This part covers the front half of a 200 mm wide drone body against spray and carries a lid, nose grille and stick-on 2.4 GHz aerial; 100 are needed a year. From the body's centre at the lower frame plate's underside, the eight-sided grille, 186 x 90 mm and leaning 9° forward, stands 160 mm ahead; M3 screws come down through the upper plate, its underside 72.5 mm up, at 126 and 27 mm ahead, 83.5 mm each side, and up through the lower plate at 126 mm ahead, 82 mm each side. Two arm roots, 30 mm thick, leave 40° off the nose, 40 mm up, and meet collars 192 mm out, the lid's gasket lies about 65 mm up, and a rear half adjoins 3 mm behind the centre. At the centre each side has another root and a mast bracket with M3 screws 35 and 28 mm ahead, 23 and 56 mm up. The grille's two M3 screws enter the shell 84 mm each side, 38 mm up, and the lid hooks in behind the grille's top by a tongue 40 mm wide, 150 mm ahead and 80 mm up. Up to 16 mm the frame has side walls of its own, 89 mm out, which start 129 mm ahead.

With only 100 a year, a mould with side actions for two slanting arm covers would never pay. The shell is printed in PA12, which lets the aerial work through it, and painted.

The wall is 1.6 mm. Bosses that taper to 42 mm cover the slanting arm roots and stop at 191 mm, 1 mm short of the collars. Their 37 mm bores, and a half bore at the seam, leave at least 3.5 mm round the roots, so the arms' flexing doesn't load the shell.

Inside, four lugs reach the upper plate and two the lower, each with a 4 mm hole for a melted-in M3 insert. The lower pair holds the shell before the upper plate is fitted. Two bosses in each side serve the mast's screws.

A top flange, which reaches 5 mm in and 1.5 mm out from the side's face, seats the gasket. The nose has a thick bezel, with an opening 0.3 mm larger all round than the grille and two screw blocks behind it.

The shell's sides stop 10 mm ahead of the frame's side walls, and the nose's sill 3 mm ahead of the lower plate. Left open, that would let spray in by a hole 14.5 mm high in each corner and a slit across the belly. So a floor runs from the bezel to 4 mm under the lower plate, over the full width and clear of the grille. It is 2 mm thick, as a 1.6 mm one would barely touch the sill. In each corner a 1.6 mm web runs in from the shell's side and then back to the front edge of the frame's side wall. Gaps of 0.3 to 0.7 mm remain, so that the shell slides on to the frame.

CAD program (build123d, mm):

```python
"""Front shell. The nose looks toward -x; the brief's datum, the body's centre at the lower frame plate's underside, lies at z = 296."""

from functools import cache
from math import cos, radians, sin
from build123d import *

ARM_Z = 336
SPLAY = 40
ARMS = [180 - SPLAY, 90, SPLAY, -SPLAY, -90, SPLAY - 180]  # rotors 1 to 6, clockwise from the nose
CORNERS = [a for a in ARMS if abs(a) != 90]
PLATE_T = 1.5
UNDER_Z = 296
BAY_H = 71
FLOOR_Z = UNDER_Z + PLATE_T
DECK_Z = FLOOR_Z + BAY_H
PLATE_FRONT = -137
PLATE_REAR = 190
PLATE_HALF = 89
SIDE_WALL_T = 2
SIDE_WALL_FRONT = -129
SHELL_SCREWS = [(x, s * 83.5) for x in (-126, -27, 27, 146) for s in (1, -1)]
SHELL_FEET, SHELL_LUG = [(x, s * 82) for x in (-126, 160) for s in (1, -1)], 13.5
COLLAR_R = 192
HALF_W, BELLY_HALF, BELLY_Z, CHINE_Z, SHELL_T = 100, 82, 287, 312, 1.6
SKIRT = (-139, 178)  # between these the shells end at the chine, above the frame's side walls
TAIL_X, TAIL_HALF, TAIL_CORNER_X = 201, 68, 185
SEAM_X = 3  # the shells meet under the mast brackets, so that each fits the printer
RIM_Z = 366
RIM_TILT = 1.5
RIM_W = 5
GASKET_GAP = 2.8
BOSS_D, BOSS_END_D, BOSS_BORE, BOSS_END = 46, 42, 37, COLLAR_R - 1
FACE_X, FACE_LEAN, FACE_TOP, FACE_CHINE, FACE_CHIN = -160.5, 9, (81, 49.5), (95, -26), (75, -49.5)
BEZEL_W, BEZEL_T, GRILLE_DEPTH = 6.5, 7, 11
CHIN_T, CHIN_LAP, CHIN_GAP = 2, 4, 0.5  # the floor behind the nose's sill: thick enough to join it, and lapped under the lower plate
SLAT_TOP = 30
SLAT_PITCH = 7.4
GRILLE_SCREWS = [(s * 84, SLAT_TOP - 4.5 * SLAT_PITCH) for s in (1, -1)]
LID_FRONT = -161.5
LID_HALF = 101.5
SADDLE_SCREWS = [(s * x, z) for x, z in ((35, 319), (28, 352)) for s in (1, -1)]
MIN_Z = (Align.CENTER, Align.CENTER, Align.MIN)
MAX_Z = (Align.CENTER, Align.CENTER, Align.MAX)
Y = Vector(0, 1, 0)
Z = Vector(0, 0, 1)


def heading(angle):
    return Vector(cos(radians(angle)), sin(radians(angle)), 0)


def facing(point, way):
    """A place whose z looks along the way."""
    return Plane(origin=point, z_dir=way).location


def on_arm(angle, r):
    """On an arm's axis: z outward, x up."""
    return Plane(origin=heading(angle) * r + Z * ARM_Z, x_dir=Z, z_dir=heading(angle)).location


def under(points, z):
    return [Pos(*p, z) * FLIP for p in points]


def over(points, z):
    return [Pos(*p, z) for p in points]


FLIP = Rot(180, 0, 0)
RIM = Plane(origin=(0, 0, RIM_Z), x_dir=(cos(radians(RIM_TILT)), 0, sin(radians(RIM_TILT))), z_dir=(-sin(radians(RIM_TILT)), 0, cos(radians(RIM_TILT))))
FACE = Plane(origin=(FACE_X, 0, ARM_Z), x_dir=-Y, z_dir=(-cos(radians(FACE_LEAN)), 0, -sin(radians(FACE_LEAN))))


def outline(points, radius=0, plane=Plane.XY):
    """A polygon with rounded corners; a corner's third number is its own radius."""
    with BuildSketch() as shape:
        Polygon(*[p[:2] for p in points], align=None)
        for p in points:
            if r := (p[2] if len(p) > 2 else radius):
                fillet(shape.vertices().sort_by_distance((*p[:2], 0))[0], r)
    face = shape.face()
    return plane * (face if face.normal_at().Z > 0 else -face)


def mirrored(half):
    """A whole outline from its half at +x."""
    return half + [(-p[0], *p[1:]) for p in half[::-1]]


def bored(places, d, depth):
    with Locations(*places):
        Cylinder(d / 2, depth, align=MAX_Z, mode=Mode.SUBTRACT)


def facet(a, b, c):
    """The plane through three corners, looking away from the middle of the body."""
    a, b, c = Vector(a), Vector(b), Vector(c)
    normal = (b - a).cross(c - a)
    return Plane(origin=a, z_dir=normal if normal.dot(a) > 0 else -normal)


def both_sides(*corners):
    return [facet(*[(x, s * y, z) for x, y, z in corners]) for s in (1, -1)]


def faceted(facets, inset, low, high):
    """What lies behind all the facets, between two heights."""
    with BuildPart() as solid:
        with Locations((20, 0, low)):
            Box(420, 240, high - low, align=MIN_Z)
        for plane in facets:
            split(bisect_by=plane.offset(-inset), keep=Keep.BOTTOM)
    return solid.part


def hull(inset, low=BELLY_Z, high=RIM_Z + 20):
    """The fuselage's outside, or a body that lies so far inside it."""
    z = ARM_Z
    facets = both_sides((0, HALF_W, 0), (1, HALF_W, 0), (0, HALF_W, 1)) + both_sides((0, HALF_W, CHINE_Z - z), (1, HALF_W, CHINE_Z - z), (0, BELLY_HALF, BELLY_Z - z))
    facets += both_sides((TAIL_CORNER_X, HALF_W, 0), (TAIL_X, TAIL_HALF, 0), (TAIL_X, TAIL_HALF, 1)) + [Plane.YZ.offset(TAIL_X)]
    return faceted([Plane(origin=p.origin + Z * z, z_dir=p.z_dir) for p in facets], inset, low, high)


def face_outline(inset, depth, sill=None, chin=FACE_CHIN, chine=FACE_CHINE):
    """The nose's eight-sided outline, so far inside, and so far out of its face."""
    half = [(chin[0] - 0.45 * inset, chin[1] + (inset if sill is None else sill)), (chine[0] - inset, chine[1] + 0.35 * inset), (HALF_W - inset, FACE_TOP[1] - 20 - 0.4 * inset), (FACE_TOP[0] - 0.4 * inset, FACE_TOP[1] - inset)]
    return outline(mirrored(half), 4, Plane.XY.offset(depth))


@cache
def shell_wall():
    """Both shells' common wall, with arm bosses, flanges, plate lugs and bosses for the mast brackets' screws."""
    top, length, middle = RIM.offset(-GASKET_GAP), SKIRT[1] - SKIRT[0], sum(SKIRT) / 2
    with BuildPart() as flange:
        add(hull(HALF_W - LID_HALF))
        add(hull(RIM_W, BELLY_Z - 1), mode=Mode.SUBTRACT)
        split(bisect_by=top.offset(-SHELL_T), keep=Keep.TOP)
        split(bisect_by=top, keep=Keep.BOTTOM)
        split(bisect_by=FACE.offset(-BEZEL_T), keep=Keep.BOTTOM)
    with BuildPart() as lugs:
        with Locations(*[(x, y, DECK_Z) for x, y in SHELL_SCREWS]):
            Box(8, 9, SHELL_LUG, align=MAX_Z)
        with Locations(*[(x, HALF_W if y > 0 else -HALF_W, DECK_Z - SHELL_LUG) for x, y in SHELL_SCREWS]):
            Box(8, 2 * (HALF_W - PLATE_HALF + 2), 4, align=MIN_Z)
        with Locations(*over(SHELL_FEET, FLOOR_Z)):  # these hold each shell on the lower plate until the upper plate comes
            Box(8, 9, CHINE_Z + 4 - FLOOR_Z, align=MIN_Z)
        with Locations(*[(x, HALF_W if y > 0 else -HALF_W, CHINE_Z) for x, y in SHELL_FEET]):
            Box(8, 2 * (HALF_W - PLATE_HALF + 4), 4, align=MIN_Z)
        with Locations(*[facing((x, s * HALF_W, z), Y * s) for x, z in SADDLE_SCREWS for s in (1, -1)]):
            Cylinder(4.5, 7, align=MAX_Z)
        with Locations(*[(middle, s * HALF_W, CHINE_Z) for s in (1, -1)]):
            Box(length, 2 * (HALF_W - PLATE_HALF + SIDE_WALL_T), SHELL_T, align=MIN_Z)
        with Locations((PLATE_REAR + 0.5, 0, UNDER_Z)):
            Box(20, 2 * HALF_W, SHELL_T, align=(Align.MIN, Align.CENTER, Align.MAX))
        add(hull(0), mode=Mode.INTERSECT)
    with BuildPart() as wall:
        add(hull(0))
        split(bisect_by=FACE.offset(-BEZEL_T), keep=Keep.BOTTOM)
        with Locations(*[on_arm(a, BOSS_END) * Rot(0, 0, 180) for a in CORNERS]):
            Cone(BOSS_D / 2, BOSS_END_D / 2, 90, align=MAX_Z)
        add(hull(SHELL_T, BELLY_Z - 1), mode=Mode.SUBTRACT)
        split(bisect_by=top, keep=Keep.BOTTOM)
        with Locations((middle, 0, CHINE_Z)):
            Box(length, 3 * HALF_W, 40, align=MAX_Z, mode=Mode.SUBTRACT)
        add([flange.part, lugs.part])
        bored([on_arm(a, COLLAR_R) for a in ARMS], BOSS_BORE, 110)
        bored(over(SHELL_SCREWS, DECK_Z) + under(SHELL_FEET, FLOOR_Z), 4, 7)
        bored([facing((x, s * HALF_W, z), Y * s) for x, z in SADDLE_SCREWS for s in (1, -1)], 4, 7)
    return wall.part


with BuildPart() as bezel:
    root = face_outline(-0.05, -BEZEL_T, 0, (BELLY_HALF + 1, FACE_CHIN[1] - 1.3), (HALF_W + 0.5, FACE_CHINE[1]))
    loft([FACE * s for s in (face_outline(1.2, 0), face_outline(0, -1.2), root)], ruled=True)
    with Locations(RIM.location * Pos(LID_FRONT - 0.5, 0, -GASKET_GAP)):  # room for the lid's front edge
        Box(30, 3 * HALF_W, 40, align=(Align.MIN, Align.CENTER, Align.MIN), mode=Mode.SUBTRACT)
    extrude(FACE * face_outline(BEZEL_W - 2, -2, 0.3), -GRILLE_DEPTH)
    extrude(FACE * face_outline(BEZEL_W + 3, 0, 5), -GRILLE_DEPTH - 3, mode=Mode.SUBTRACT)
    with Locations(*[FACE.location * Pos(a + (2 if a > 0 else -2), b, -GRILLE_DEPTH) for a, b in GRILLE_SCREWS]):
        Box(12, 11, 6, align=MAX_Z)
    with Locations(RIM.location * Pos(LID_FRONT + 11, 0, 15.5)):  # ledge for the lid's tongue
        Box(9, 50, 3)
with BuildPart() as chin:  # shuts the belly and both corners between the nose and the frame
    chin_top, inner = UNDER_Z - CHIN_GAP, PLATE_HALF - SIDE_WALL_T
    front, rear = SKIRT[0], SIDE_WALL_FRONT - CHIN_GAP
    with Locations((PLATE_FRONT + CHIN_LAP, 0, chin_top)):
        Box(20, 2 * HALF_W, CHIN_T, align=(Align.MAX, Align.CENTER, Align.MAX))
    for s in (1, -1):  # webs, in from the shell's side and back to the frame's side wall
        web = [(front - SHELL_T, HALF_W), (front - SHELL_T, inner), (rear, inner), (rear, inner + SHELL_T), (front, inner + SHELL_T), (front, HALF_W)]
        extrude(outline([(x, s * y) for x, y in web], 0, Plane.XY.offset(chin_top)), CHINE_Z + SHELL_T - chin_top)
    with Locations((PLATE_FRONT + CHIN_LAP - 1, 0, chin_top)):  # room for the lower plate's corners
        Box(20, 2 * HALF_W, FLOOR_Z + 0.3 - chin_top, align=(Align.MIN, Align.CENTER, Align.MIN), mode=Mode.SUBTRACT)
    split(bisect_by=FACE.offset(-BEZEL_T), keep=Keep.BOTTOM)
    add(hull(0), mode=Mode.INTERSECT)
with BuildPart() as shell:
    add(shell_wall())
    split(bisect_by=Plane.YZ.offset(SEAM_X - 0.1), keep=Keep.BOTTOM)
    add([bezel.part, chin.part])
    extrude(FACE * face_outline(BEZEL_W, 0, 2), -GRILLE_DEPTH, mode=Mode.SUBTRACT)
    bored([FACE.location * Pos(*p, -GRILLE_DEPTH) for p in GRILLE_SCREWS], 4, 6)

result = shell.part
```
